This is the repeating link of a bracelet chain: 22 in each bracelet, 1.1 million a year, so seconds and grams count.

Each link hangs in the next. Eleven of them, pulled taut, should fill about 58 mm. The run ends on a link of 1.6 mm round wire on one side and on a ring of 1.1 mm wire on the other. The chain has to lie flat on the wrist like a ribbon, stay limp, and be no wider than 8 mm.

It should feel solid: the 22 links together should weigh 7 to 8 g. The worst pull is 50 N, when the bracelet snags. It meets skin, sweat and soap every day, and is to look like polished gold.

Eleven links in 58 mm means a pitch of 5.3 mm, which is the link's inside length. Round 316 stainless wire of 1.6 mm makes the link 8.5 mm long and brings 22 of them to about 7.5 g.

Flat ovals would cross at right angles and leave every second link on edge. Here the two ends are turned 80° against each other, 40° each way. Neighbours then cross at 80° while both lie flat.

The sides bulge to 7.0 mm outside and 3.8 mm inside. Two neighbouring wires take 3.2 mm of the 5.3 mm length, so the chain stays limp. The end bends have an inside radius of 1.2 mm, wider than the wire's own 0.8 mm, so a neighbour can roll in them.

A chain machine forms each link through the last and welds it, and the run is then twisted. The path is all arcs, joined smoothly. Gold goes on after welding.

CAD program (CadQuery, mm):

```python
"""Link."""

from math import cos, radians, sin, sqrt
import cadquery as cq

LINK = dict(wire=1.6, length=8.5, end_r=2, end_angle=55, twist=80)  # 7 wide, at a pitch of 5.3


def link_path(wire, length, end_r, end_angle, twist):
    """Centre line of an oval with a left-hand twist: two end bends in tilted planes, joined by pairs of side arcs."""
    centre = cq.Vector((length - wire) / 2 - end_r, 0, 0)
    tilt = radians(-twist / 2)

    def end(angle):
        x, y = end_r * cos(radians(angle)), end_r * sin(radians(angle))
        return centre + cq.Vector(x, y * cos(tilt), y * sin(tilt))

    corner, heading = end(end_angle / 2), end(end_angle / 2 + 90) - centre
    k, m = corner.x * heading.x + corner.z * heading.z, corner.x**2 + corner.z**2
    side = cq.Vector(0, corner.y + (k + sqrt(k**2 + m * heading.y**2)) / heading.y, 0)  # where the side arcs meet smoothly
    bend = cq.Edge.makeThreePointArc(end(-end_angle / 2), end(0), corner)
    flank = cq.Edge.makeTangentArc(corner, heading, side)
    origin, x_axis, y_axis, z_axis = cq.Vector(0, 0, 0), cq.Vector(1, 0, 0), cq.Vector(0, 1, 0), cq.Vector(0, 0, 1)
    return [
        bend,
        flank,
        flank.rotate(origin, y_axis, 180),
        bend.rotate(origin, z_axis, 180),
        flank.rotate(origin, z_axis, 180),
        flank.rotate(origin, x_axis, 180),
    ]


size = LINK

loop = cq.Workplane("XY")
for arc in link_path(**size):
    section = cq.Plane(origin=arc.startPoint(), normal=arc.tangentAt(0))
    loop = loop.union(cq.Workplane(section).circle(size["wire"] / 2).sweep(cq.Workplane(obj=arc)))

result = loop
```
